I need the upright side of a sloping seat for a motion platform's floor frame. Two of these stand on a flat steel pad and carry a 12 mm steel plate, 270 mm square, tilted at 25°.

Take as datum the line where the plate's underside would meet the pad. From there the plate climbs to 114.1 mm above the pad at 244.7 mm out. The pad runs from 25 mm before the datum to 30 mm past the high end. A 6 mm back plate stands between the two sides, its outer face at 244.7 mm. The outer faces of the sides are flush with the sloping plate's edges.

Two legs push or pull on the seat with up to 10.8 kN each, so count on 10.8 kN for each side. Indoors, dry, painted. All three neighbours are mild steel, joined for good. We need 120 a year.

The side fills the triangle between pad and sloping plate, so its outline follows from the 25° slope: 244.7 mm to the high end and 114.1 mm up.

A true triangle would end in a knife edge that burns away in welding. I cut it off where it is 2 mm high, 4.3 mm from the datum.

It is laser-cut from 6 mm S235, which welds readily to its neighbours. The load is no problem: 10,800 N on 240 × 6 mm is 7.5 MPa. It has no holes or bends, so the laser finishes it in one cut. The seat's accuracy comes from machining the sloping plate after welding, so the side needs no machined edge.

The model, in CadQuery:

```python
"""Wedge side, lying flat: x runs outward from the datum, y up from the pad."""

import math
import cadquery as cq

TILT = 25  # slope of the plate that it carries
WEDGE_W = 270
WEDGE_WALL = 6
WEDGE_TOE = 2


def sin(a):
    return math.sin(math.radians(a))


def cos(a):
    return math.cos(math.radians(a))


def tan(a):
    return math.tan(math.radians(a))


WEDGE_RUN, WEDGE_RISE = WEDGE_W * cos(TILT), WEDGE_W * sin(TILT)
WEDGE_SIDE = [(WEDGE_TOE / tan(TILT), 0), (WEDGE_RUN, 0), (WEDGE_RUN, WEDGE_RISE), (WEDGE_TOE / tan(TILT), WEDGE_TOE)]

side = cq.Workplane("XY").polyline(WEDGE_SIDE).close().extrude(WEDGE_WALL)

result = side
```
